- Covers the left dart bay in a toy robot's chest; a child opens it by hand to load.
- Datum: the upright hinge axis, 3.3 mm in front of the flat chest face. Heights count from the top of the lower chest knuckle.
- Hinge: 2 mm steel pin; the upper chest knuckle starts 19 mm up. Both chest knuckles are 5.5 mm long and reach 3.2 mm inboard of the axis.
- A rubber ring round the pin, 4.4 mm across, stands 0.45 mm above the lower knuckle. Pressed lightly, it must hold the door where it is set.
- Bay opening: 5.5 to 38.8 mm inboard, from 6.7 below to 28.5 above.
- Four dart noses, 10 mm across and rounded to a 4.1 mm radius, stand 5.5 mm in front of the chest face, within a 29 mm circle centred 23.5 inboard and 10 up.
- A brow overhangs the door at 31.2 up; centre trim begins 42.5 inboard, and 40 at 31 up.
- Swing 0 to 90°, with a stop at each end.
- 70 N on the free edge in any direction. Indoor use, 100,000 a year.

The door has to clear the dart noses, so it is a faceted ABS shell rather than a flat plate. It is injection moulded with 1.5 mm walls, and its crown stands 9 mm off the chest. It overlaps the opening by about 2.2 mm all round, and its rim lies 0.2 mm off the chest when shut.

The knuckle is 18.75 mm long and nearly fills the 19 mm gap. A 70 N load up or down at the free edge, 41 mm out, becomes a couple of about 150 N at the knuckle's ends, so I want all the length there is. The 2.2 mm bore turns freely on the pin. Friction comes from the ring instead: the knuckle squeezes it by about 0.25 mm, and a 0.6 mm chamfer lets the door ride over it during fitting.

A heel beside the knuckle reaches 3.3 mm past the axis, exactly the distance to the chest, and so stops the door at 90°. Raised panels, a slot and two small knuckle windows complete the front.

The door also has to bear being pushed on past 90°. A heel no deeper than the knuckle would meet the chest at most 2.7 mm from the axis, so 70 N at 41 mm would put about 1,060 N on it; a 3.7 mm web between door and knuckle would bend at about 66 MPa and a sloping 1.5 mm shell beside it at about twice that, where ABS yields at about 40. So web and heel are joined across the front of the knuckle and reach 4 mm in front of the axis. The heel has nothing behind the axis, where a square corner would jam on the chest at about 11°. On the hinge side the shell slopes only on its inside, and is solid ABS from there out to the level of the crown; a 1.5 mm wall at that level would still bend at about 42 MPa. This keeps both below 30 MPa. They are up to 6.7 mm thick beside 1.5 mm walls, so the gate has to lie there to pack them, and the first mouldings have to be cut open and checked for sinks and voids. The pin and the chest knuckles still take about 720 N, so a sample has to be pulled to 70 N at the open stop as well. The weak spot is the joint of web and shell. The web lies further back than the solid slope, so only about 4.1 mm of depth carries across, over a length of 17.75 mm. 70 N at 36.4 mm bends it at about 50 MPa, so its surface yields, though it takes about 80 N to yield right through. The pulled sample has to be checked there for whitening and a lasting bend.

The model, in CadQuery:

```python
"""Left door, drawn where it stands on the robot: X = 0 is the robot's middle, Z = 0 the ground, and the front faces -Y.
The brief's datum lies at X 47.5, Y -50.3, Z 241; inboard is -X."""

import math
import cadquery as cq

THIN = 1.5  # the shell's wall
PIN_DRAFT = 0.6  # degrees, the sides of the knuckle windows
BEVEL = 0.7  # the slope of a raised panel's edge
HINGE_X = 47.5
HINGE_Y = -50.3
CHEST_Y = -47
DOOR = [(CHEST_Y - 0.2, [(6.5, 243), (6.5, 267), (9.5, 271.8), (44.2, 271.8), (44.2, 235), (41, 232), (18, 232)]),
        (-51.5, [(7, 243.3), (7, 266.8), (9.8, 271.5), (43.9, 271.5), (43.9, 235.3), (40.8, 232.4), (18.2, 232.4)]), (-56, [(12, 246), (12, 268), (43.5, 268), (43.5, 237), (21, 237)])]
DOOR_ROOM = [*DOOR[:2], (-56, [(12, 246), (12, 268), (29, 268), (29, 237), (21, 237)])]  # it slopes on the hinge side, and leaves the door solid there
DOOR_PANELS = [[(28, 256), (29.5, 268), (32.5, 270), (42, 270), (40, 267)], [(20.5, 252), (25, 252), (25, 257), (20.5, 257)], [(27.5, 246), (31, 242), (41, 250), (38, 255)],
               [(14, 245), (22, 238), (23.5, 239), (15.5, 246), (15.5, 254.5), (19, 255), (19, 256.5), (14, 256.5)], [(38, 234.5), (41, 234.5), (42, 237), (41, 239.5), (38, 239.5), (37, 237)]]
DOOR_SLOT, DOOR_WINDOWS = [(30.8, 246.3), (31.8, 245.1), (37.3, 250), (36.4, 251.3)], (247, 254.2)
HINGE_R = 2.8
DOOR_KNUCKLE = (241.2, 259.95)
HINGE_PIN = (2, 29.5)


def polyhedron(faces):
    """A solid from the corners of each of its flat faces."""
    faces = [cq.Face.makeFromWires(cq.Wire.makePolygon(face, close=True)) for face in faces]
    return cq.Solid.makeSolid(cq.Shell.makeShell(faces))


def facet_planes(layers, grow=0):
    """The (normal, distance) of each facet around the layers, with every facet but the first layer moved out by grow. A room (grow < 0) runs past the first layer."""
    points = [cq.Vector(x, y, z) for y, corners in layers for x, z in corners]
    planes = {}
    for i, a in enumerate(points):
        for j, b in enumerate(points[i + 1:], i + 1):
            for c in points[j + 1:]:
                normal = (b - a).cross(c - a)
                if normal.Length <= 1e-6:
                    continue
                for way in (1, -1):
                    n = normal * (way / normal.Length)
                    d = n.dot(a)
                    if all(n.dot(p) < d + 1e-7 for p in points):
                        planes[round(n.x, 6), round(n.y, 6), round(n.z, 6)] = (n, d)
    return [(n, d + (grow if n.y < 0.999999 else 0.5 * (grow < 0))) for n, d in planes.values()]


def faceted(layers, grow=0):
    """The convex armour plate over the corners of its layers."""
    planes = facet_planes(layers, grow)
    faces = []
    for n, d in planes:
        plane = cq.Plane(origin=n * d, normal=n)
        ring = [plane.origin + plane.xDir * u + plane.yDir * v for u, v in ((-999, -999), (999, -999), (999, 999), (-999, 999))]
        for m, e in planes:
            if m is n:
                continue
            out = [m.dot(p) - e for p in ring]
            kept = []
            for p, q, s, t in zip(ring, ring[1:] + ring[:1], out, out[1:] + out[:1]):
                if s <= 1e-8:
                    kept.append(p)
                if min(s, t) < -1e-8 and max(s, t) > 1e-8:
                    kept.append(p + (q - p) * (s / (s - t)))
            ring = kept
        ring = [p for p, q in zip(ring, ring[1:] + ring[:1]) if (q - p).Length > 1e-6]
        if len(ring) > 2:
            faces.append(ring)
    return polyhedron(faces)


def faceted_room(layers, wall=THIN):
    """The room of a faceted shell, with every corner rounded by half its wall."""
    skin = faceted(layers, -1.5 * wall).shell([], wall / 2)
    return cq.Solid.makeSolid(max(skin.Shells(), key=lambda s: s.Area()))


def inward(outline):
    """For each corner, the move that draws its two sides in by 1."""
    sides = list(zip(outline, outline[1:] + outline[:1]))
    turn = math.copysign(1, sum(p[0] * q[1] - p[1] * q[0] for p, q in sides))
    normals = [(turn * (p[1] - q[1]) / math.dist(p, q), turn * (q[0] - p[0]) / math.dist(p, q)) for p, q in sides]
    moves = []
    for (a, b), (c, d) in zip(normals[-1:] + normals, normals):
        det = a * d - b * c
        u, v = ((d - b) / det, (a - c) / det) if abs(det) > 1e-6 else (a, b)
        size = max(math.hypot(u, v) / 2, 1)
        moves.append((u / size, v / size))
    return moves


def bevelled(outline, a, b, skin):
    """An outline drawn towards the front from a to b, whose sides lean in where they come through the skin."""
    sides = list(zip(outline, outline[1:] + outline[:1]))
    width = abs(sum(p[0] * q[1] - p[1] * q[0] for p, q in sides)) / sum(math.dist(*side) for side in sides)
    lean = BEVEL * min(1, width / 2.2, min(math.dist(*side) for side in sides) / 2)
    middle_of_outline = [sum(k) / len(outline) for k in zip(*outline)]

    def corner(p, move):
        x, z = (c + 0.05 * m + 0.01 * (o - c) for c, m, o in zip(p, move, middle_of_outline))
        front = max((d - n.x * x - n.z * z) / n.y for n, d in skin if n.y < -1e-6)
        return p, move, min(a - 3.5, front)

    def follow(p, q, splits=2):
        """More corners where the skin bulges between two."""
        if not splits or math.dist(p[0], q[0]) < 5:
            return [p]
        middle = corner(*([(i + j) / 2 for i, j in zip(p[k], q[k])] for k in (0, 1)))
        if abs(middle[2] - (p[2] + q[2]) / 2) > 0.5:
            return follow(p, middle, splits - 1) + follow(middle, q, splits - 1)
        return [p]

    ring = [corner(p, move) for p, move in zip(outline, inward(outline))]
    ring = [c for p, q in zip(ring, ring[1:] + ring[:1]) for c in follow(p, q)]

    def at(rise, level=None):
        shift = lean * (rise + 0.5)
        return [cq.Vector(p[0] + shift * m[0], front - rise if level is None else level, p[1] + shift * m[1]) for p, m, front in ring]

    rings = [at(-2.4, a), at(-2.4), at(0.8), at(0.8, b)]
    faces = [rings[0], rings[-1]]
    for low, high in zip(rings, rings[1:]):
        for p, q, r, s in zip(low, low[1:] + low[:1], high[1:] + high[:1], high):
            flat = abs((q - p).cross(s - p).normalized().dot(r - p)) < 1e-8
            faces += [[p, q, r, s]] if flat else [[p, q, r], [p, r, s]]
    return polyhedron(faces)


def knuckle_window(z, floor):
    """A window in the front of a hinge's knuckle, whose floor lies so far from the pin's axis."""
    depth = 5 - floor
    spread = 2 * depth * math.tan(math.radians(PIN_DRAFT))
    return (
        cq.Workplane("ZX", origin=(HINGE_X, HINGE_Y - 5, z))
        .rect(3 + spread, 1.6 + spread)
        .extrude(depth, taper=PIN_DRAFT)
    )


def door_hole():
    low, high = DOOR_KNUCKLE
    return cq.Workplane("XY", origin=(HINGE_X, HINGE_Y, low - 0.5)).circle((HINGE_PIN[0] + 0.2) / 2).extrude(high - low + 1)


def make_left_door():
    low, high = DOOR_KNUCKLE
    door = cq.Workplane(obj=faceted(DOOR))

    # raised panels with bevelled edges
    skin, skin_planes = faceted(DOOR, 0.8), facet_planes(DOOR, 0.8)
    for outline in DOOR_PANELS:
        door = door.union(cq.Workplane(obj=skin).intersect(cq.Workplane(obj=bevelled(outline, CHEST_Y - 2, -70, skin_planes))))

    knuckle = (
        cq.Workplane("XY", origin=(HINGE_X, HINGE_Y, low))
        .circle(HINGE_R)
        .extrude(high - low)
        .faces("<Z").chamfer(0.6)  # its chamfer rides over the ring
        .faces(">Z").chamfer(0.4)
    )
    height = high - low - 1
    web = cq.Workplane("XY", origin=(HINGE_X - 4.5, HINGE_Y - 1, low + 0.6)).box(4.5, CHEST_Y - HINGE_Y + 0.4, height, centered=False)
    # the heel that meets the chest when open, joined to the web across the knuckle's front
    heel = cq.Workplane("XY", origin=(HINGE_X - 4.5, HINGE_Y - 4, low + 0.6)).box(4.5 + CHEST_Y - HINGE_Y, 4, height, centered=False)
    door = door.union(knuckle).union(web).union(heel)

    slot = (
        cq.Workplane("XZ", origin=(0, CHEST_Y - 2, 0))
        .polyline(DOOR_SLOT).close()
        .extrude(CHEST_Y - 2 + 70)
        .cut(cq.Workplane(obj=faceted(DOOR, 0.1)))
    )
    door = door.cut(slot).cut(cq.Workplane(obj=faceted_room(DOOR_ROOM))).cut(door_hole())
    for z in DOOR_WINDOWS:
        door = door.cut(knuckle_window(z, 0.3))
    return door


result = make_left_door()
```
